Inside a claw crane's prize chute, something must let soft toys up to 140 mm across and 0.5 kg fall through, yet leave no straight line for an arm from outlet to mouth. Measured from the outside of the chute's 1 mm front wall and up from its well floor, the outlet lies 24 mm in front at heights of 90 to 322 mm, the mouth reaches from the front wall to 228 mm back under a playfield at 608 mm, the rear wall is at 395 mm, and a 249 mm flap hinged at 341 mm must swing inward past horizontal. The sheet-steel chute is 228 mm wide inside, with a 1 mm lap on one side wall in the first 16 mm; toys drop about 650 mm onto the piece, and 500 are needed a year.

A sloping plate across the front half of the chute turns the toy to the back and hides the mouth. I set it at 30 degrees, starting 516 mm up, and make it 215 mm long. Its free edge then lies 189 mm back and 408 mm up.

The steepest line from the outlet's sill past that edge meets the playfield's height about 320 mm back, well behind the mouth. The toy has 206 mm to pass between the edge and the rear wall. The flap swings to about 110 degrees before it touches the plate.

A 0.5 kg toy lands with 0.5 × 9.81 × 0.65 = 3.2 J, which 1 mm DC01 takes. The plate is 224 mm wide to clear the lap. Along 167 mm of each side it widens to the walls and turns down 16 mm, for spot welds. These flanges start 28 mm from the front edge, behind the lap. It's powder coated with the chute, which also helps toys slide.

CAD program (build123d, mm):

```python
"""Baffle, drawn flat: its top is on z = 0, and y runs down the slope from the middle of its front edge.
In the chute that edge lies 2.5 mm behind the front wall's outside and 516 mm above the well floor, and the plate falls 30 degrees to the back."""

import math
from build123d import *

PANEL_T = 1
CHUTE_X = (-322, -92)
CHUTE_TAB = 16
CHUTE_W = CHUTE_X[1] - CHUTE_X[0]
BAFFLE_L = 215
X, Y, Z = Vector(1, 0, 0), Vector(0, 1, 0), Vector(0, 0, 1)


def across(axis, at):
    """The sketch plane square to an axis. Its coordinates are X: (y, z), Y: (x, z), Z: (x, y)."""
    return {"X": Plane.YZ.offset(at), "Y": Plane.XZ.offset(-at), "Z": Plane.XY.offset(at)}[axis]


def prism(sketch, axis, start, end, mode=Mode.ADD):
    """Extrudes a sketch along an axis, from start to end."""
    extrude(across(axis, start) * sketch, amount=end - start, dir={"X": X, "Y": Y, "Z": Z}[axis], mode=mode)


def pads(spots, w, h, r=0):
    with BuildSketch() as sketch:
        with Locations(*spots):
            RectangleRounded(w, h, min(r, 0.499 * min(w, h))) if r else Rectangle(w, h)
    return sketch.sketch


def block(x0, x1, y0, y1, z0, z1, mode=Mode.ADD):
    prism(pads([((x0 + x1) / 2, (y0 + y1) / 2)], abs(x1 - x0), abs(y1 - y0)), "Z", z0, z1, mode)


def bent(points, t, radii=None):
    """The section of a bent strip. The points are the corners of one face, and the metal lies to their left."""
    p = [Vector(*q) for q in points]
    ways = [(b - a).normalized() for a, b in zip(p, p[1:])]
    left = [Z.cross(w) for w in ways]
    edges, ends = [], []
    for depth in (0, t):
        here = first = p[0] + left[0] * depth
        for k, r in enumerate(radii or [t] * (len(p) - 2)):
            turn = math.copysign(1, ways[k].cross(ways[k + 1]).Z)
            face_r = r + t if turn > 0 else r
            centre = p[k + 1] + (left[k] + left[k + 1]) * (turn * face_r / (1 + ways[k].dot(ways[k + 1])))
            arc = [centre - n.normalized() * (turn * face_r - depth) for n in (left[k], left[k] + left[k + 1], left[k + 1])]
            edges += [Edge.make_line(here, arc[0]), Edge.make_three_point_arc(*arc)]
            here = arc[2]
        last = p[-1] + left[-1] * depth
        edges.append(Edge.make_line(here, last))
        ends.append((first, last))
    return Face(Wire([*edges, *(Edge.make_line(a, b) for a, b in zip(*ends))]))


def fold(axis, points, t, start, end, radii=None):
    """A bent strip, with its bends along the axis. The inside radius is one thickness unless given."""
    prism(bent(points, t, radii), axis, start, end)


RAMP_HALF = CHUTE_W / 2 - 3 * PANEL_T  # clears the laps of the walls


def ramp_tabs(start, end):
    """A length of plate, its top on z = 0, with a flange down each wall of the chute."""
    half = CHUTE_W / 2 - PANEL_T
    with BuildPart() as part:
        fold("Y", [(half, -CHUTE_TAB), (half, 0), (-half, 0), (-half, -CHUTE_TAB)], PANEL_T, start, end)
    return part.part


tabs = ramp_tabs(CHUTE_TAB + 12, BAFFLE_L - CHUTE_TAB - 4)
with BuildPart() as part:
    block(-RAMP_HALF, RAMP_HALF, 0, BAFFLE_L, -PANEL_T, 0)
    add(tabs)

result = part.part
```
